In a spring-applied brake, a coil spring of 36 mm outside and 26 mm inside diameter must push an 8 mm rod. The rod's M8 thread screws into the end of a 12 mm actuator rod, and its 13 mm hexagon collar can clamp this part against that end. The spring presses with 950 N when held off. Take the plane of the spring's end in that state as datum: the part then moves 18 mm forward, and a fixed wall stands 22 mm ahead of datum, with a hole of 25.3 mm that takes the rod and its collar. Two tie bars leave 44 mm between them. It sits in a covered side bay. 150 a year.

The stroke leaves 22 − 18 = 4 mm ahead of the spring for anything wider than the wall's hole, so the disc is 3 mm thick and stops 1 mm short of the wall. Its 36 mm diameter supports the whole coil and clears each tie bar by 4 mm.

Behind the disc a spigot of 25 mm reaches 5 mm into the spring and centres it. It also makes the middle 8 mm thick, where the rods clamp it. Only the rim is thin: the coil's force acts about 3 mm outside the spigot, and 950 N × 3 mm over 78 mm of circumference gives about 24 MPa in the 3 mm disc. Mild steel is ample.

The bore is 8.5 mm, to pass the M8 thread. All of it is turned and parted off in one chucking, then zinc plated.

The part in OpenSCAD (millimetres):

```openscad
// Spring seat. The spring bears on z = 0.

$fn = 96;

// Brake spring: 950 N held off, 800 N on the pads, 520 N at the end of the stroke
spring_outer = 36;
spring_wire = 5;

seat_spigot = 5;
seat_t = 3;
spring_bore = spring_outer - 2 * spring_wire;

r = spring_outer / 2;
spigot = spring_bore / 2 - 0.5;

// Revolves a half section of [radius, z] points about Z.
module spin(profile) {
    rotate_extrude() polygon(profile);
}

spin([
    [4.25, -seat_spigot],
    [spigot - 1, -seat_spigot],
    [spigot, 1 - seat_spigot],
    [spigot, 0],
    [r, 0],
    [r, seat_t - 0.5],
    [r - 0.5, seat_t],
    [4.25, seat_t]
]);
```
